- Covers the front of an open channel in a grinder's iron bridge, and keeps grit and coolant off the feed screw and oil tubes inside.
- Datum: the middle of the bridge's front top edge. Sizes run back from it, and up from the milled top.
- The channel starts 25 mm back and is 244 mm wide. From 165 mm back it widens to 290 mm.
- A slide passes over the lid. Its front edge comes forward to 25 mm, and its underside is 3 mm up at the lowest.
- A felt strip 292 mm long under the slide must wipe the lid from 26 to 177 mm back. Its free lower face is 1.4 mm up, but only 0.4 mm from 100 to 121 mm on each side of the middle, where the slide's underside is lowest.
- Lips at the slide's sides hang down 147 mm from the middle. Guide rails under it come forward to 180 mm.
- No load but the felt's light rub, at up to 50 mm/s.
- Number needed: 20 a year. It comes off for service.

The lid has to be flat and thin, since the slide leaves only 3 mm above the bridge. With 1.5 mm sheet and about 0.07 mm of powder on each face, the top lies 0.24 mm into the felt's path, so the strip touches all along and hardly drags over most of its length. Under the slide's two lowest stretches, each 21 mm long, the felt is squeezed by 1.24 mm, to about half its thickness, and drags more. That is no light rub, so the felt must be pared to 1.6 mm on these stretches before it is stuck on: its lower face then lies 1.4 mm up there too.

Its outline follows what moves around it:

- 292 mm wide, which is the felt's length and leaves 1 mm to each side lip.
- 178 mm long, so that the felt is still on the lid at the rear end of its stroke, and the guide rails stop 2 mm short of it.

For most of its length it rests on 24 mm of bridge at each side of the channel.

Screw heads can't stand under the slide. Both M5 screws are therefore in the front strip, 12 mm from the edge, and their heads end 8 mm before the slide's foremost position. The rear simply lies on the bridge.

DC01 sheet is laser-cut without a die. The edges are broken by 0.2 mm for the hands that lift it, and powder coating keeps off rust.

The model, in CadQuery:

```python
"""Bridge lid. y = 0 lies 45 mm behind the bridge's front edge, and z = 0 on its milled top."""

import cadquery as cq

CLEARANCE = {3: 3.4, 4: 4.5, 5: 5.5, 6: 6.6, 8: 9, 10: 11, 12: 13.5}
SHEET = 1.5  # covers and guards
SHEET_BREAK = 0.2

CROSS_TRAVEL = (-20, 125)
BRIDGE_Y = (-45, 575)
GUIDE_X = 122
GUIDE = (22, 22, 300)
RAILS_FRONT = 155  # the moving rails begin behind the lid
BRIDGE_LID_END = RAILS_FRONT + CROSS_TRAVEL[0] - 2  # the lid covers the channel in front of the moving rails, and stays under the slide's wiper
SLIDE_WIPER = (2 * (GUIDE_X + GUIDE[0] + 2), 6, 2.6)  # felt, under the slide's front edge
BRIDGE_LID_SCREWS = [(-80, -33), (80, -33)]

lid = (
    cq.Workplane("XY", origin=(0, BRIDGE_Y[0], 0))
    .box(SLIDE_WIPER[0], BRIDGE_LID_END - BRIDGE_Y[0], SHEET, centered=(True, False, False))
    .edges("|Z")
    .fillet(2)
    .faces("|Z")
    .edges()
    .chamfer(SHEET_BREAK)
    .faces(">Z")
    .workplane(origin=(0, 0, SHEET))
    .pushPoints(BRIDGE_LID_SCREWS)
    .hole(CLEARANCE[5])
)

result = lid
```
